A sensor mast stands behind the battery of a pallet truck and has to come off as one unit; this part joins it to the truck. The mast is a steel tube, 76 mm outside and 70 mm inside, rising 1,126 mm, with all its cables inside. Below lies a 12 mm steel bridge with four M10 threads, 62 mm to either side of the mast's axis and 18 mm behind and 26 mm ahead of it. The bridge's top is 8 mm below the surrounding bay top, which leaves an opening 300 mm wide. The battery lifts out 47 mm ahead of the axis, and the bay ends 49 mm behind it. People may lean with 200 N on the sensors at its top, 1,314 mm above the bay top. Nothing should stand proud of the bay top. 300 a year.

A lean of 200 N at 1,314 mm makes 263 N·m at the foot. The screw rows are 44 mm apart, so each of two screws pulls with 263 / 0.044 / 2 = 3.0 kN, which is light for M10.

A flat plate is enough: 8 mm S235, laser-cut and welded under the tube. Its thickness fills the step above the bridge, so its top lies level with the bay. The four screws are countersunk for the same reason.

The plate is 299 mm wide and fills the opening with 0.5 mm to spare each side, which also closes the bay behind the battery. It reaches 45 mm ahead of the mast's axis, 2 mm clear of the battery, and 49 mm behind it, flush with the bay's end. A 56 mm hole lets the cables and their plugs through, and leaves a 7 mm ledge inside the tube's bore. The plate is tumbled before welding, to take off the cut edges, then powder-coated.

CAD program (CadQuery, mm):

```python
"""Mast foot."""

import cadquery as cq

CLEAR = {3: 3.4, 4: 4.5, 5: 5.5, 6: 6.6, 8: 9, 10: 11}
BAY_Y = (121, 310)
BAY_MOUTH = 150
BULKHEAD_T = 12
MAST_Y = 273
MAST_FOOT_T = 8
MAST_FOOT_Y = 228
MAST_BOLT = (62, 22)

front = MAST_FOOT_Y - MAST_Y
back = BAY_Y[1] + BULKHEAD_T - MAST_Y

result = (
    cq.Workplane("XY")
    .moveTo(0, (front + back) / 2)
    .rect(2 * (BAY_MOUTH - 0.5), back - front)
    .extrude(-MAST_FOOT_T)
    .edges("|Z")
    .fillet(2)
    .faces(">Z")
    .workplane(origin=(0, 0, 0))
    .hole(56)
    # Clearance holes for ISO 10642 heads.
    .faces(">Z")
    .workplane(origin=(0, -4, 0))
    .rarray(2 * MAST_BOLT[0], 2 * MAST_BOLT[1], 2, 2)
    .cskHole(CLEAR[10], 2.24 * 10, 90)
)
```
